This is the frame of a 12-inch level that can be set to a slope; 5,000 are needed a year. Measure from the sole, the head end and the mid-plane. A swinging arm bears on a face 1.25 mm off the mid-plane and turns on a rivet 20.5 mm up and 19 mm along, whose 2.5 mm shank grips 4.95 mm from that face, under a 3.7 mm dome. The arm's vial housing, 46 mm long and 12.7 mm thick, straddles the mid-plane, centred 106 mm along with its underside 21 mm up; the arm's lip passes 33.2 mm up. A slider runs in a slot along the arm, in line with the rivet; its 4.93 mm boss travels straight from 20.5 mm up, 283 mm along, to 25.5 mm up, 139.4 mm along, clamped by a 9 mm washer behind. At the near end it pushes 237 N toward the sole while the rivet pulls 137 N away. The frame also holds an 8 × 38 mm glass vial square to the sole, set in plaster above a 9.5 mm rubber plug, 7 mm long, and visible over 25 mm, and carries a foot rule. It meets rain and grit.

A long flat sole, an upright head and a rule in one piece suit a die casting in A380 aluminium, painted. The section is a T: a 25.4 × 3.2 mm sole and a 2.5 mm web, 32.8 mm high to pass under the lip. The notch is 54 mm long, 4 mm clear at each end of the housing. At its tail end the moment is 137 N × 114 mm = 15.6 N m, which gives about 58 MPa at the notch floor, so that corner has a 3 mm radius.

A raised pad gives the rivet its grip and is cored out to keep the wall even. The head is 12.7 mm square in plan. Its 9 mm vial bore is drilled through the sole, leaving 0.5 mm round the glass for plaster.

Draft is 1.5°, with 6° in the pad's hollow, and the rule's grooves run along the pull. The sole is milled from 0.7 mm of stock. The 5 mm slot and the rivet hole are cut in one set-up, because their relative position sets the slope.

The part in CadQuery (millimetres):

```python
"""Body: x rises from the sole, y runs from the head end, z from the mid-plane towards the washer's side."""

from math import atan, degrees, radians, cos, sin, tan
import cadquery as cq

inch = 25.4
root_r, edge_r, cove_r = 0.8, 0.5, 2.2
draft_angle, overlap = 1.5, 1
length, sole_w, sole_t = 12 * inch, inch, 3.2
sole_chamfer = 0.3
web_h, web_t, gusset, tail_chamfer = 32.8, 2.5, 12.5, 6.5
head_h, head_w, plumb_x = 47.6, inch / 2, 25.7
pad_size, pad_top, spot_d, spot_depth = inch, 4, 5, 0.3
pivot_x, pivot_y = 20.5, 19
notch_l, notch_floor = 54, 20.5  # centred on the housing
notch_r = 3  # the notch's tail corner is fullest, where the web carries a hand on the raised arm
rule_step, rule_depth, rule_ticks = inch / 8, 0.4, [10, 4, 5.5, 4, 7, 4, 5.5, 4]
hollow_x, hollow_size = 9, 9  # the pad is cored out to the web's thickness
sole_stock = 0.7  # milled off the casting
housing_y = 87
window_l = inch
vial_l = 38
bore_d = 9  # the room round the glass takes the plaster
bore_end, bore_point = vial_l / 2 - 1.6, 118  # the drill's cone centres the vial's round end
slot_w, slot_angle, zero_reach = 5, 2, 264
full_grade = 0.5 / 12
shank_d = 2.5


def tilt(grade):
    return degrees(atan(grade))


def reach(grade):
    """From the pivot to the slider: where the two slots cross at this grade."""
    return zero_reach * sin(radians(slot_angle)) / sin(radians(slot_angle + tilt(grade)))


stroke = reach(full_grade) * sin(atan(full_grade)) / sin(radians(slot_angle))
slot_zero = cq.Vector(pivot_x, pivot_y + zero_reach)
slot_way = cq.Vector(sin(radians(slot_angle)), -cos(radians(slot_angle)))
slot_middle = slot_zero + slot_way * (stroke / 2)


def blend(casting):
    """Fillets a casting's inside corners, then rounds the outside edges that stand clear of the web."""
    solid = casting.solids().val()
    roots, rims = [], []
    for edge in solid.Edges():
        middle = edge.positionAt(0.5)
        if middle.z < 0.1:
            continue
        normals = [face.normalAt(middle) for face in edge.ancestors(solid, "Face").Faces()]
        across = normals[0] - normals[-1]
        if across.Length < 0.1:  # the faces run smoothly into each other
            continue
        if solid.isInside(middle + across * 0.01):
            roots.append(edge)
        elif middle.x > 0 and middle.z > web_t:
            rims.append(cq.Vertex.makeVertex(*middle.toTuple()))
    casting = casting.newObject(roots).fillet(root_r)
    edges = casting.edges().vals()
    return casting.newObject([min(edges, key=middle.distance) for middle in rims]).fillet(edge_r)


def body_half(pad):
    # web, with the gusset and the notch for the vial housing
    foot = head_w + head_h - web_h
    notch_start = pivot_y + housing_y - notch_l / 2
    notch_end = notch_start + notch_l
    web = (
        cq.Workplane("XY")
        .moveTo(0, head_w - overlap)
        .lineTo(web_h + gusset, head_w - overlap)
        .lineTo(web_h + gusset, foot - gusset)
        .lineTo(web_h, foot)
        .lineTo(web_h, notch_start)
        .lineTo(notch_floor + root_r, notch_start)
        .tangentArcPoint((notch_floor, notch_start + root_r), relative=False)
        .lineTo(notch_floor, notch_end - notch_r)
        .tangentArcPoint((notch_floor + notch_r, notch_end), relative=False)
        .lineTo(web_h, notch_end)
        .lineTo(web_h, length - tail_chamfer)
        .lineTo(web_h - tail_chamfer, length)
        .lineTo(0, length)
        .close()
        .extrude(web_t / 2, taper=draft_angle)
    )
    # sole flange
    sole = (
        cq.Workplane("XY", origin=(-sole_stock, 0, 0))
        .rect(sole_t + sole_stock, length, centered=False)
        .extrude(sole_w / 2, taper=draft_angle)
    )
    # head, with the plumb vial's window
    window_start, window_end = plumb_x - window_l / 2, plumb_x + window_l / 2
    head = (
        cq.Workplane("XY")
        .polyline([
            (0, 0), (window_start, 0), (window_start, head_w / 2), (window_end, head_w / 2),
            (window_end, 0), (head_h, 0), (head_h, head_w), (0, head_w),
        ])
        .close()
        .extrude(head_w / 2, taper=draft_angle)
    )
    half = web.union(sole).union(head)
    if pad:
        # raised pad for the pivot rivet
        raised = (
            cq.Workplane("XY", origin=(0, head_w - overlap, 0))
            .rect(pad_size, pad_size - head_w + overlap, centered=False)
            .extrude(pad_top, taper=draft_angle)
        )
        half = half.union(raised)
        half = half.edges(
            cq.selectors.NearestToPointSelector((pad_size, (head_w + pad_size) / 2, web_t / 2))
            + cq.selectors.NearestToPointSelector(((sole_t + pad_size) / 2, pad_size, web_t / 2))
        ).fillet(cove_r)
    return blend(half)


def vial_bore(mouth):
    point_l = bore_d / 2 / tan(radians(bore_point / 2))
    return (
        cq.Workplane("XY", origin=(plumb_x, head_w / 2, 0))
        .polyline([(-mouth, 0), (bore_end + point_l, 0), (bore_end, bore_d / 2), (-mouth, bore_d / 2)])
        .close()
        .revolve(360, (0, 0, 0), (1, 0, 0))
    )


def pad_hollow():
    return (
        cq.Workplane("XY", origin=(hollow_x, pivot_y, -web_t / 2))
        .sketch()
        .rect(hollow_size, hollow_size)
        .vertices()
        .fillet(2 * root_r)
        .finalize()
        .extrude(pad_top - web_t / 2, taper=4 * draft_angle)
        .faces(">Z")
        .edges()
        .fillet(root_r)
    )


def body_casting():
    body = body_half(pad=False).mirror("XY").union(body_half(pad=True)).cut(pad_hollow())
    rule_edge = cq.Location(
        (sole_t - sole_w / 2 * tan(radians(draft_angle)), 0, sole_w / 2), (0, 1, 0), -draft_angle
    )
    eighths = round(length / rule_step)
    for tick in sorted(set(rule_ticks)):  # the rule: vee grooves from the flange's edge
        grooves = (
            cq.Workplane(cq.Plane(rule_edge))
            .pushPoints([(0, k * rule_step) for k in range(1, eighths) if rule_ticks[k % 8] == tick])
            .polygon(4, 2 * rule_depth)
            .extrude(tick, both=True)
        )
        body = body.cut(grooves)
    return body


milled = cq.Workplane("YZ").rect(3 * length, 3 * sole_w).extrude(-inch)
body_slot = (
    cq.Workplane("XY", origin=(slot_middle.x, slot_middle.y, 0))
    .slot2D(stroke + slot_w, slot_w, slot_angle - 90)
    .extrude(web_t, both=True)
)

result = (
    body_casting()
    .cut(milled)
    .faces("<X")
    .edges()
    .chamfer(sole_chamfer)
    .cut(vial_bore(plumb_x))  # drilled through the sole
    .cut(body_slot)
    .copyWorkplane(cq.Workplane("XY", origin=(pivot_x, pivot_y, pad_top)))
    .pushPoints([(0, 0)])
    .cboreHole(shank_d, spot_d, spot_depth)
)
```
